Between a drone's rotor shaft and its propeller we need a part that joins the two and lifts the blades clear of the motor's leads.

The datum is the top face of the upper bearing. With the shaft at its lowest, its end stands 4.5 mm above it, knurled to 1.8 mm and ground flat. Between this part and the gear on its lower end, the shaft keeps 0.4 mm of end float in its bearings, 0.15 to 0.7 mm at the limits. The part may touch the bearing's inner ring only; the shields are set back inside 4.2 mm diameter. The propeller's hub sits 11.8 mm above the datum. Underneath it has a recess 1.5 mm deep, 4.5 mm round with two flats 3.5 mm apart. A 1.7 mm tapping screw comes down through the hub on the axis and reaches 3.9 mm below the roof of that recess.

Thrust is 0.6 N upwards and peak torque 7.4 mN·m. The propeller comes off often, the shaft hardly ever. 18,000 a year.

I make this as one acetal moulding, 13.3 mm long and 5.6 mm in diameter, tapering slightly upwards. Core pins from both ends form the two bores.

The lower bore is 1.7 ± 0.045 mm, so it grips the 1.8 mm knurl at either limit. It is 4.5 mm deep. The stem is pressed on with the gear propped from below, until the shaft's end stops on the bore's floor. That leaves the 0.4 mm of end float, and at least 0.15 mm at the limits, so no pressing force goes through the balls. The foot is 3.4 mm across, small enough to touch only the inner ring.

On top, a spigot 4.4 mm round with flats 3.4 mm apart fits the propeller with 0.1 mm of play. The flats carry the torque, so the screw only holds the propeller down. Its pilot hole is 1.35 mm wide and 6.4 mm deep, which leaves room below the screw's tip and a solid web of 2.4 mm above the shaft.

The model, in CadQuery:

```python
"""Stem."""

import math
import cadquery as cq

DRAFT = 0.6
LEAD_IN = 0.3
KNURL_D = 1.8
KNURL_L = 4.5
KNURL_GRIP = 0.1
NOSE_D = 3.4  # bears on the inner ring alone
STEM_D, STEM_H, STEM_NOSE, STEM_WEB = 5.6, 11.8, 0.6, 2.4
SPIGOT_D = 4.4
SPIGOT_AF = 3.4
SPIGOT_H = 1.5
TAPPING_D = 1.7
TAPPING_PILOT_D = 1.35


def taper(height, angle=DRAFT):
    return height * math.tan(math.radians(angle))


top, bore_d = STEM_H + SPIGOT_H, KNURL_D - KNURL_GRIP
flat_x, flat_y = math.sqrt(SPIGOT_D**2 - SPIGOT_AF**2) / 2, SPIGOT_AF / 2

spigot = (
    cq.Workplane("XY", origin=(0, 0, STEM_H))
    .moveTo(-flat_x, -flat_y)
    .lineTo(flat_x, -flat_y)
    .threePointArc((SPIGOT_D / 2, 0), (flat_x, flat_y))
    .lineTo(-flat_x, flat_y)
    .threePointArc((-SPIGOT_D / 2, 0), (-flat_x, -flat_y))
    .close()
    .extrude(SPIGOT_H)
    .faces(">Z")
    .edges()
    .chamfer(LEAD_IN)
)

stem = (
    cq.Workplane("XZ")
    .polyline([
        (0, 0),
        (NOSE_D / 2, 0),
        (STEM_D / 2 - 0.3, STEM_NOSE),
        (STEM_D / 2, STEM_NOSE + 0.5),
        (STEM_D / 2 - taper(STEM_H), STEM_H),
        (0, STEM_H),
    ])
    .close()
    .revolve(360, (0, 0), (0, 1))
    .union(spigot)
    .faces(">Z")
    .workplane(origin=(0, 0, top))
    .cskHole(TAPPING_PILOT_D, TAPPING_D, 60, depth=top - KNURL_L - STEM_WEB)
    .faces("<Z")
    .workplane(origin=(0, 0, 0))
    .cskHole(bore_d, KNURL_D + 0.1, 40, depth=KNURL_L)  # the shaft stops on its floor
)

result = stem
```
